- Shuts the battery bay in the underside of a robotic mower. A workshop opens it every few years.
- Datum: centre of the bay on the mower's flat underside, 68 mm above the ground.
- Bay mouth: 80 × 46 mm, corner radius 4 mm.
- Battery: 76 × 42 mm, 350 g, its lower end 4.5 mm inside the mouth. A 9 mm foam pad of 75.4 × 41.4 mm sits between hatch and battery and must not wander.
- Gasket: a foam ring, 93 × 59 mm outside, 80.6 × 46.6 mm inside, 3 mm thick; it seals when squeezed to 2 mm, no further.
- Four holes for 4.2 mm screws at x ±28, y ±34 mm.
- Keep 50 mm above the ground.
- Hosed from any side (IPX6), scraped by grass. 60,000 a year.

The gasket decides this piece: it must be pressed evenly, and by exactly 1 mm. Four bosses round the screws stand 2 mm above the pressing face and stop on the underside, so no screwdriver can crush the foam.

The plate is 100 × 80 mm and 3 mm thick, moulded in PP with 30% glass for stiffness. Between screws the foam would still bow it, so a closed rib runs behind the middle of the gasket, 4 mm proud of the plate, and two cross ribs join its long sides in line with the screws. The lowest point is then 9 mm under the mower, 59 mm above the ground.

A hollow collar, 3.5 mm high with sloping sides, finds the bay's mouth as the hatch goes on. The foam pad sits inside it. From the plate to the battery there are 6.5 mm, so the 9 mm pad is squeezed by 2.5 mm and holds the battery up.

The part in build123d (millimetres):

```python
"""Battery hatch."""

from functools import cache
from math import radians, tan
from build123d import *

SIDES = (1, -1)  # left, right
CUT = Mode.SUBTRACT
DRAFT = 1.0


def both(points):
    """The points and their mirror images across the centre line."""
    return [(side * p[0], *p[1:]) for p in points for side in SIDES]


BAY = (80, 46)
BAY_Y = 73
HATCH = (100, 80)
HATCH_SCREWS = both([(28, BAY_Y - 34), (28, BAY_Y + 34)])
HATCH_GASKET = 2


def outline(points, plane=Plane.XY, grow=0):
    """A face through corners (u, v) or (u, v, radius), with its sides moved out by grow."""
    corners = [Vector(p[0], p[1]) for p in points]
    turn = 1 if sum(a.cross(b).Z for a, b in zip(corners, corners[1:] + corners[:1])) > 0 else -1
    ends, arcs = [], []
    for k, p in enumerate(points):
        come, go = (corners[k] - corners[k - 1]).normalized(), (corners[(k + 1) % len(points)] - corners[k]).normalized()
        out = (come + go).cross(Vector(0, 0, turn)) / (1 + come.dot(go))
        at, convex = corners[k] + out * grow, 1 if come.cross(go).Z * turn > 0 else -1
        r = max(p[2] + convex * grow, 0.2) if len(p) > 2 else 0
        run = r * tan(radians(come.get_angle(go)) / 2)
        ends.append((at - come * run, at + go * run))
        arcs.append([Edge.make_tangent_arc(ends[-1][0], come, ends[-1][1])] if r else [])
    sides = [[Edge.make_line(a[1], b[0])] if (a[1] - b[0]).length > 1e-6 else [] for a, b in zip(ends, ends[1:] + ends[:1])]
    face = Face(Wire([edge for arc, side in zip(arcs, sides) for edge in arc + side]))
    return plane * (face if face.normal_at().Z > 0 else -face)


def oblong(width, length, r=0, x=0, y=0):
    """The corners of a rounded rectangle."""
    return [(x + u * width / 2, y + v * length / 2, r)[:3 if r else 2] for u, v in ((-1, -1), (1, -1), (1, 1), (-1, 1))]


def prism(points, z0, z1, draft=0, grow=0, plane=Plane.XY):
    """The outline at z0 carried to z1; with draft it narrows on the way."""
    start = outline(points, plane.offset(z0), grow)
    if not draft:
        return Solid.extrude(start, plane.z_dir * (z1 - z0))
    end = outline(points, plane.offset(z1), grow - abs(z1 - z0) * tan(radians(draft)))
    return Solid.make_loft([start.outer_wire(), end.outer_wire()], ruled=True)


def section(points):
    """A half section (r, z), to be revolved about z."""
    return outline(points, Plane.XZ)


def spun(points, places=((0, 0),)):
    """Round features of that half section, upright at each place."""
    solid = Solid.revolve(section(points), 360, Axis.Z)
    return [Pos(*place) * solid for place in places]


def pegs(places, d, z0, z1, draft=0):
    """Round bosses or core pins of diameter d at z0, which narrow toward z1."""
    return spun([(0, z0), (d / 2, z0), (d / 2 - abs(z1 - z0) * tan(radians(draft)), z1), (0, z1)], places)


@cache
def make_hatch():
    """z = 0 at the face that presses the gasket, 2 mm under the datum; the bosses stop on the mower's underside, at z = 2."""
    places = [(x, y - BAY_Y) for x, y in HATCH_SCREWS]
    with BuildPart() as hatch:
        add(prism(oblong(*HATCH, 8), 0, -3, DRAFT))
        add([*pegs(places, 8.6, -1, HATCH_GASKET), prism(oblong(*BAY, 4), -1, 3.5, 5, -0.2)])
        add(prism(oblong(*BAY, 4), -2, -7, 2, 4.4) - prism(oblong(*BAY, 4), -7, -2, 2, 2.4))  # a rib behind the gasket
        add([prism(oblong(2.2, BAY[1] + 6, x=side * places[0][0]), -2, -6.5, 2) for side in SIDES])
        add([prism(oblong(*BAY, 4), 4, 0, 2, -2.6), *pegs(places, 4.6, -4, 3)], mode=CUT)
    return hatch.part


result = make_hatch()
```
